In the joints of a therapy robot's arm, a pin ties the upper link to two 30 mm bore bearings in the lower one; heights are from the lower bearing's underside. Bearings lie at 0 to 9 and 14 to 23 mm, with spacers of 36 mm outer diameter at 9 to 14 and 23 to 28, and the upper link's web, bored 30.02, at 28 to 43; a cap on top of the web pulls the pin up with 24 kN, which clamps the whole stack, and below the bearing there is room 42 mm across and 5 mm deep. A lean on the arm bends the joint with up to 183 N m, a slip ring capsule 12.5 mm across sits inside at 9 to 29 mm, and 120 pins are needed a year.

The pin has to fit two bearing bores and a link bore closely, so it is turned: 303 stainless, which cuts cleanly and needs no coating on its fits.

A head 36 mm across and 3 mm high bears on the lower inner ring. It matches the spacers and stays clear of the 42 mm opening. The 30 mm shank ends at 42 mm, 1 mm below the web's top, so the cap lands on the web and really pulls.

Four M5 threads on a 21.5 mm circle take the pull, 6 kN each. One central screw would block the lead and could spin the pin while it is tightened. The bore is reamed to 12.5 mm for the capsule and leaves 2 mm of wall to the threads.

At the web's underside, with the thread holes taken off, the pull gives 24,000 / 506 = 47 N/mm². Bending adds 81 N/mm² if the pin alone takes it. The sum stays below the steel's yield of about 200.

CAD program (build123d, mm):

```python
"""Joint pin."""

import math
from collections import namedtuple
from build123d import *

DOWN = (0, 0, -1)
PITCH = {3: 0.5, 4: 0.7, 5: 0.8, 6: 1.0, 8: 1.25, 10: 1.5, 12: 1.75}
LINK_H = 30
LINK_GAP = 3
PIN_D = 30
SEAT_RECESS = 5
PIN_CAP_SEAT = 15
PIN_SCREW_R = 10.75
PIN_BORE = 12.5
PIN_SHORT = 1


def polar(r, angle, centre=(0, 0)):
    return centre[0] + r * math.cos(math.radians(angle)), centre[1] + r * math.sin(math.radians(angle))


def circle_of(r, count, first=0, centre=(0, 0)):
    return [polar(r, first + 360 * k / count, centre) for k in range(count)]


def at(points, z):
    return [(x, y, z) for x, y in points]


def outline(corners, inset=0):
    """A face through anticlockwise corners (x, y, radius), moved inward by inset."""
    spots, ends, edges = [Vector(c[0], c[1]) for c in corners], [], []
    for k, corner in enumerate(corners):
        a, b = (spots[k] - spots[k - 1]).normalized(), (spots[(k + 1) % len(spots)] - spots[k]).normalized()
        turn = math.atan2(a.cross(b).Z, a.dot(b))
        inward = Vector(-a.Y - b.Y, a.X + b.X).normalized()
        tip = spots[k] + inward * (inset / math.cos(turn / 2))
        r = corner[2] - inset * math.copysign(1, turn) if corner[2:] and corner[2] else 0
        back = r * math.tan(abs(turn) / 2)
        ends.append((tip - a * back, tip + inward * math.copysign(r / math.cos(turn / 2) - r, turn), tip + b * back))
    for before, (start, middle, end) in zip([ends[-1], *ends], ends):
        if (start - before[2]).length > 1e-6:
            edges.append(Edge.make_line(before[2], start))
        if (end - start).length > 1e-6:
            edges.append(Edge.make_three_point_arc(start, middle, end))
    return Face(Wire(edges))


def chamfered(profile):
    """The corners (r, z) of a turned section; a third number is the corner's chamfer."""
    corners = []
    for k, (r, z, *size) in enumerate(profile):
        for other in (profile[k - 1], profile[(k + 1) % len(profile)]) if size else ():
            share = size[0] / math.dist((r, z), other[:2])
            corners.append((r + (other[0] - r) * share, z + (other[1] - z) * share))
        corners += [] if size else [(r, z)]
    return corners


def spin(profile, mode=Mode.ADD):
    revolve(Plane.XZ * outline(chamfered(profile)), Axis.Z, mode=mode)


Drilling = namedtuple("Drilling", "at along d depth tap sink pitch", defaults=[0])  # tap: the thread's depth


def tapped(points, along, size, depth, blind=False, pitch=None):
    pitch = pitch or PITCH[size]
    return [Drilling(p, along, size, depth + blind * 3 * pitch, depth, 0, pitch) for p in points]


def drill(holes):
    cutters = []
    for hole in holes:
        plane = Plane(hole.at, z_dir=hole.along)
        cutters.append(Solid.make_cylinder(hole.d / 2, (hole.tap or hole.depth) + 0.5, plane.offset(-0.5)))
        if hole.depth > hole.tap > 0:
            cutters.append(Solid.make_cylinder(round(hole.d - hole.pitch, 1) / 2, hole.depth, plane))
        if hole.sink:
            cutters.append(Solid.make_cone(hole.sink / 2, hole.d / 2, (hole.sink - hole.d) / 2, plane))
    for group in {round(c.volume, 1) for c in cutters}:
        add([c for c in cutters if round(c.volume, 1) == group], mode=Mode.SUBTRACT)


UPPER_MEMBER = LINK_H + LINK_GAP  # heights in a joint are taken from its lower member's underside
PIN_R, SHOULDER_R = PIN_D / 2, PIN_D / 2 + 3
PIN_HEAD = [(SHOULDER_R, SEAT_RECESS - 3, 0.5), (SHOULDER_R, SEAT_RECESS), (PIN_R, SEAT_RECESS)]
PIN_TOP = UPPER_MEMBER + PIN_CAP_SEAT - PIN_SHORT
PIN_SCREWS = circle_of(PIN_SCREW_R, 4, 45)
JOINT_PIN = [(PIN_BORE / 2, SEAT_RECESS - 3, 1), *PIN_HEAD, (PIN_R, PIN_TOP, 0.5), (PIN_BORE / 2, PIN_TOP, 0.5)]
JOINT_PIN_HOLES = tapped(at(PIN_SCREWS, PIN_TOP), DOWN, 5, 15, True)
profile = JOINT_PIN
holes = JOINT_PIN_HOLES

with BuildPart() as piece:
    spin(profile)
    drill(holes)

result = piece.part
```
